This is the left side guard of a rotary mower deck, holding in stones and grass; 200 are needed a year. From the spindle axis and the deck plate's top face, blade tips sweep a 395 mm radius with edges 130 mm down and pin heads 135 mm down; the deck plate ends 402 mm to the left, its edge lying 10 mm down at 328 mm forward and falling to 55 mm down at the rear wall, 343 mm back. From 370 mm forward the deck rises 10 degrees and narrows 8 degrees a side, ending at 485 mm; an M8 bolt for the front curtain crosses at 460 mm forward and 5 mm down, a 22 mm skid tube is welded outside near the foot, and a rubber track runs 445 mm out, with the bolt heads on its wheel axles reaching in to 438 mm.

Blade, skid tube and track share 50 mm of width, so the guard has to be a plain thin wall. I use 3 mm S355, laser-cut and welded to the deck's edge. Its inner face stands 402 mm out, 7 mm beyond the tips, and its outer face leaves 40 mm for the skid and running clearance to the track, or 33 mm where it passes the axles' bolt heads.

The foot lies 140 mm below the deck's top, 5 mm under the lowest turning part. The top edge follows the deck's falling side, so the wall is 130 mm high where the slope begins and about 85 mm at the rear.

One upright fold of 8 degrees, 370 mm ahead of the spindle, follows the narrowing nose, so the side stays one piece. Ahead of it the foot rises 28 mm to ride over bumps. A 9 mm hole takes the curtain's bolt. It is the only hole in the guard, because one of that size without a bolt would let stones of up to 9 mm out. Resistance to thrown stones has to be proved by test.

CAD program (CadQuery, mm):

```python
"""Left skirt.

x runs to the rear, y to the right, z up. The spindle axis stands at x = -100, y = 0, and the deck plate's top face lies at z = 215.
"""

from math import cos, hypot, radians, sin, tan
import cadquery as cq

CLEAR = {3: 3.4, 4: 4.5, 5: 5.5, 6: 6.6, 8: 9, 10: 11, 12: 13.5, 16: 17.5}  # clearance holes
DECK_T = 3
DECK_Z, DECK_Y, DECK_FRONT, DECK_REAR, SKIRT_BOTTOM = 215, 402, -585, 243, 75
CREASE_X = -470
NOSE_RISE = 10
SKIRT_TOE_IN = 8
FACET_FRONT, FACET_REAR, FACET_FALL = (-432, 376), (DECK_REAR, 262), 22
SKID_TOE = (-572, 112)
CURTAIN_SCREW_Z = 210
CURTAIN_BOLT_X = -560


def nose_z(x):
    """The deck's upper face on its centre line."""
    return DECK_Z + max(CREASE_X - x, 0) * tan(radians(NOSE_RISE))


def facet_z(x, y):
    """The upper face of a sloping side facet."""
    dx, dy = FACET_REAR[0] - FACET_FRONT[0], FACET_REAR[1] - FACET_FRONT[1]
    out = (dx * (y - FACET_FRONT[1]) - dy * (x - FACET_FRONT[0])) / hypot(dx, dy) - 2 * DECK_T * tan(radians(FACET_FALL / 2))
    return DECK_Z - max(out, 0) * tan(radians(FACET_FALL))


def make_left_skirt():
    rear = DECK_REAR + DECK_T
    slope, lean = cos(radians(SKIRT_TOE_IN)), sin(radians(SKIRT_TOE_IN))
    start = CREASE_X + DECK_T * tan(radians(SKIRT_TOE_IN / 2))
    bend_y = DECK_T - DECK_Y  # the bend's axis, one sheet thickness inside the skirt

    side = (
        cq.Workplane("XZ", origin=(0, -DECK_Y, 0))
        .polyline([
            (start, SKIRT_BOTTOM),
            (start, DECK_Z),
            (FACET_FRONT[0] - 4, DECK_Z),
            (FACET_FRONT[0] + 4, facet_z(FACET_FRONT[0] + 4, DECK_Y)),
            (rear, facet_z(rear, DECK_Y)),
            (rear, SKIRT_BOTTOM),
        ])
        .close()
        .extrude(DECK_T)
        .edges("|Y and >X and <Z")
        .fillet(10)
    )

    bend = (
        cq.Workplane("YZ", origin=(start, 0, 0))
        .moveTo(-DECK_Y - DECK_T, SKIRT_BOTTOM)
        .rect(DECK_T, DECK_Z - SKIRT_BOTTOM, centered=False)
        .revolve(SKIRT_TOE_IN, (bend_y, DECK_Z), (bend_y, SKIRT_BOTTOM))
    )

    # x to the rear along the toe, y up
    toe_plane = cq.Plane(
        origin=(start - DECK_T * lean, bend_y - DECK_T * slope, 0),
        xDir=(slope, -lean, 0),
        normal=(-lean, -slope, 0),
    )
    corners = cq.selectors.ParallelDirSelector(toe_plane.zDir)
    toe = (
        cq.Workplane(toe_plane)
        .polyline([
            ((x - CREASE_X) / slope, z)
            for x, z in (
                (CREASE_X, DECK_Z),
                (DECK_FRONT, nose_z(DECK_FRONT)),
                (DECK_FRONT, 190),
                (SKID_TOE[0], SKID_TOE[1] - 9),
                (CREASE_X, SKIRT_BOTTOM),
            )
        ])
        .close()
        .moveTo((CURTAIN_BOLT_X - CREASE_X) / slope, CURTAIN_SCREW_Z)
        .circle(CLEAR[8] / 2)  # the curtain's bolt closes it
        .extrude(DECK_T)
    )
    toe = toe.edges(corners).edges(">>Z[1]").fillet(8)
    toe = toe.edges(corners).edges(">Z").fillet(3)

    return side.union(bend).union(toe)


result = make_left_skirt()
```
